- Four of these, in two pairs, carry the lifting head of a dredging crawler: the head's arm on a lower pin, its hydraulic cylinder on an upper one.
- Datum: lower pin axis. The upper pin is 130 straight above. Both pins are 20 mm.
- Behind: a flat steel front, 35 behind the pins, from 30 below the datum to 177 above.
- Above: the underside of a box, 177 up. The box overhangs that front, to 10 ahead of the pins, and needs support there. Two lifting eyes stand at its front edge, and pull up with as much as 2.5 kN each.
- Each pin is kept by a 6 mm flag with an M8 x 16 screw into this part: 12.7 behind and 27.2 above the lower pin, 12.7 behind and 27.2 below the upper one.
- Load: up to 10 kN at either pin, forward or back.
- The pins must line up across all four.
- Under water, painted. Quantity 120 a year.

One flat plate can do all of this, so it is laser-cut S235 and welded along its back and top edges. The back edge runs from 26 below the lower pin up to the box, 203 mm of seam. The top reaches forward under the box's front wall and props the overhang. If one lug took a lifting eye's whole pull, its 45 mm top edge would carry 2,500/(45 x 10) = 5.6 MPa.

Thickness is 10: the M8 x 16 screw passes 6 mm of flag and has exactly 10 left to fill. A pin at 10 kN then bears with 10,000/(20 x 10) = 50 MPa.

Round each pin the outline is a 26 mm radius, which leaves 16 mm in front of the finished bore. A forward pull puts 10,000/(2 x 16 x 10) = 31 MPa through it. Where the eyes run into the straight front edge I use 10 mm radii, so that there is no notch.

Welding would pull finished bores out of line, so the pin holes are reamed in line afterwards. Cut at the finished 20, they would leave the reamer nothing to cut. So the program draws the plate as the laser cuts it, with these holes at 18, which leaves 1 mm all round; after welding they are bored in line to 19.7 and reamed to 20. The M8 holes are left out of the program, and drilled 6.8 and tapped after welding, at the places in the brief.

The part in FreeCAD (millimetres):

```python
"""Pivot lug, as the laser cuts it. y runs forward and z up; the lower pin's axis lies at y = 775, z = 158, and x = 0 is the middle of the plate."""

import math

import FreeCAD as App
import Part
from FreeCAD import Vector

HULL_Y1 = 740
BOX_Z = 335
BOX_Y1 = 785
LUG_T = 10
LUG_R = 26
PIVOT_Y, PIVOT_Z, BARREL_Z = 775, 158, 288
PIN_CUT_D = 18  # bored and reamed in line to 20 after welding; the flags' M8 holes are drilled and tapped then too


def point(y, z):
    return Vector(-LUG_T / 2, y, z)


# half the height of each round where it meets the front edge
dz = math.sqrt(LUG_R**2 - (BOX_Y1 - PIVOT_Y)**2)

hull_bottom = point(HULL_Y1, PIVOT_Z - LUG_R)
pivot_bottom = point(PIVOT_Y, PIVOT_Z - LUG_R)
pivot_top = point(BOX_Y1, PIVOT_Z + dz)
barrel_bottom = point(BOX_Y1, BARREL_Z - dz)
barrel_top = point(BOX_Y1, BARREL_Z + dz)
box_front = point(BOX_Y1, BOX_Z)
box_back = point(HULL_Y1, BOX_Z)

outline = Part.Wire([
    Part.LineSegment(hull_bottom, pivot_bottom).toShape(),
    Part.Arc(pivot_bottom, point(PIVOT_Y + LUG_R, PIVOT_Z), pivot_top).toShape(),
    Part.LineSegment(pivot_top, barrel_bottom).toShape(),
    Part.Arc(barrel_bottom, point(PIVOT_Y + LUG_R, BARREL_Z), barrel_top).toShape(),
    Part.LineSegment(barrel_top, box_front).toShape(),
    Part.LineSegment(box_front, box_back).toShape(),  # carries the box's front wall and its lifting eyes
    Part.LineSegment(box_back, hull_bottom).toShape(),
])
lug = Part.Face(outline).extrude(Vector(LUG_T, 0, 0))

corners = [
    e for e in lug.Edges
    if abs(e.CenterOfMass.x) < 0.01
    and abs(e.CenterOfMass.y - BOX_Y1) < 0.01
    and e.CenterOfMass.z < BOX_Z - 1
]
lug = lug.makeFillet(10, corners)

for z in (PIVOT_Z, BARREL_Z):
    lug = lug.cut(Part.makeCylinder(PIN_CUT_D / 2, LUG_T + 2, Vector(-LUG_T / 2 - 1, PIVOT_Y, z), Vector(1, 0, 0)))

result = lug
Part.show(result)
```
